Inside the link of a lifting arm, a rod eye pulls two lever plates through a pair of track rollers. This part carries the rollers.

Positions are from the eye's middle, along the pin:
- Eye: 26 wide, with a 15 mm reamed bore.
- Rollers: bore 15, inner width 19, one on each side of the eye with 0.1 mm between.
- The plates press on the rollers at +-22.5.
- Total pull 13.5 kN, always in the same direction, shared equally.
- The link's inside walls are at +-46. Nothing may touch them.
- The rollers must stay on, yet come off with hand tools.
- Quantity: 60 a year.

Each roller loads the pin with 6.75 kN, 9.5 mm outside the eye's face. That is 64 N m, or 195 MPa in a 15 mm pin. The rollers fix the diameter, so the margin has to come from the steel: 42CrMo4, bought already hardened and tempered.

The pin is turned from both ends and then ground to 14.97, so that it slides into both the eye and the rollers. It has no head. Spring clips in two grooves hold the rollers, and either side can be taken apart first.

The grooves are 12 mm at the root and 1.35 wide, and begin 32.2 from the middle. That is just outside the rollers, where the pin no longer bends. Another 3 mm of full diameter beyond each groove backs the clip.

The overall length is 73.4, which leaves 9 mm to the link's wall at each end.

The part in CadQuery (millimetres):

```python
"""Roller pin."""

import cadquery as cq

LEAD_IN = 0.5
ROLLER_W = 19
ROLLER_BORE = 15
ROLLER_PLAY = 0.03
EYE_W = 26
CLIP_Y = EYE_W / 2 + ROLLER_W + 0.2

d, a, b, end = ROLLER_BORE - ROLLER_PLAY, CLIP_Y, CLIP_Y + 1.35, CLIP_Y + 4.5

pin = cq.Workplane("XY").circle(d / 2).extrude(end, both=True).faces("<Z or >Z").edges().chamfer(LEAD_IN)

# grooves for DIN 6799 12
groove = cq.Workplane("XY", origin=(0, 0, a)).circle(d / 2 + 1).circle(12 / 2).extrude(b - a)

result = pin.cut(groove).cut(groove.mirror("XY"))
```
